The deck is a thin formed cover that must be screwed to the robot's side frame. Design the foot that joins them on the right side.

Datum: the frame's outer face, the top of the light strip, and the front screw. Outward, up and rearward are positive. The frame has two M4 nuts at height −3.8 mm, 28 mm apart. The deck's skirt begins just above 0. Its inner face is 31 mm out there and leans inward 3° as it rises.

Below 0, the light strip and its tape fill everything from 21.5 mm outward; the strip comes off to reach the screws. A rain gutter limits the foot to 45 mm up and 38 mm rearward.

Allow 50 N at the skirt in any direction, for jolts on deck and turret covers. Outdoor use, splashed. 100 a year.

The skirt is 29 to 31 mm outside the frame and the screws sit below it, behind the light strip. That asks for a stepped bracket with a leaning face. Sintered PA12 makes it in one piece without tools.

A tongue 4 mm thick hangs down the frame's face and takes both screws in 4.8 mm holes. It leaves 17.5 mm to the strip's tape for the screw heads. A shelf, 7 mm thick at the frame, crosses to the skirt above the strip. From it a wall rises to 44 mm and is bonded to the skirt over 49 mm of length, with 0.1 mm for glue.

The tongue is the weakest place. 50 N at the wall's top bends it most when it pulls outward and down, square to the line from the screws. The lever is then 55 mm, which gives 2,750 N mm; across the holes the section is 39.4 × 4² / 6 = 105 mm³, so the stress is 26 MPa, just over half of what PA12 bears.

The model, in CadQuery:

```python
"""Right deck foot, where it sits in the robot: outward is -x, rearward +y, up +z, and the brief's datum lies at (-240, -92, 526)."""

import math
import cadquery as cq

HALF, WALL = 274, 3
CROWN_Y, CROWN_Z, HOOD_R, CROSS_R, SHOULDER_R = -10, 625, 1150, 1850, 40
LEAN = 3  # lid and deck lean in above the belt
STRIP_Z = 518
BELT_Z = 526
GLUE = 0.1
DECK_FOOT_TOP = 570
FRAME_X = 240
DECK_FOOT_Y, DECK_BOLTS = (-104, -55), [(y, STRIP_Z + 4.2) for y in (-92, -64)]  # behind the short light strips


def hood_point(y, inset):
    """A point (y, z) on the crown line of the hood."""
    return y, CROWN_Z - HOOD_R + math.sqrt((HOOD_R - inset) ** 2 - (y - CROWN_Y) ** 2)


def make_flank_room(inset):
    """The room inside a wall of that thickness, along the straight left flank beside the foot."""
    front, rear, low, high = -140, -20, 450, CROWN_Z + 25
    slope = math.tan(math.radians(LEAN))
    roof = (
        cq.Workplane("YZ")
        .moveTo(-160, 100)
        .lineTo(*hood_point(-160, inset))
        .threePointArc(hood_point(-85, inset), hood_point(CROWN_Y, inset))
        .lineTo(CROWN_Y, 100)
        .close()
        .revolve(360, (0, CROWN_Z - CROSS_R), (1, CROWN_Z - CROSS_R))
    )
    return (
        cq.Workplane("XZ", origin=(0, rear, 0))
        .polyline([
            (200, low),
            (HALF - inset - (low - BELT_Z) * slope, low),
            (HALF - inset - (high - BELT_Z) * slope, high),
            (200, high),
        ])
        .close()
        .extrude(rear - front)
        .intersect(roof)
        .faces(">X")
        .edges(">Z")
        .fillet(SHOULDER_R - inset)
    )


def make_left_deck_foot():
    x = FRAME_X
    front, rear = DECK_FOOT_Y
    middle = (front + rear) / 2
    foot = (
        cq.Workplane("XZ", origin=(0, rear, 0))
        .polyline([
            (x, STRIP_Z - 3),
            (x + 4, STRIP_Z - 3),
            (x + 4, BELT_Z + 4),
            (HALF, BELT_Z + 4),
            (HALF, DECK_FOOT_TOP),
            (HALF - 11, DECK_FOOT_TOP),
            (HALF - 11, BELT_Z + 14),
            (x, BELT_Z + 11),
        ])
        .close()
        .extrude(rear - front)
    )
    for corner_x, corner_z, radius in [(x + 4, BELT_Z + 4, 2), (HALF - 11, BELT_Z + 14, 4), (x, BELT_Z + 11, 3)]:
        corner = cq.selectors.NearestToPointSelector((corner_x, middle, corner_z))
        foot = foot.edges("|Y").edges(corner).fillet(radius)

    bolt_holes = cq.Workplane("YZ", origin=(x, 0, 0)).pushPoints(DECK_BOLTS).circle(4.8 / 2).extrude(4)
    return foot.intersect(make_flank_room(WALL + GLUE)).cut(bolt_holes)


result = make_left_deck_foot().mirror("YZ")
```
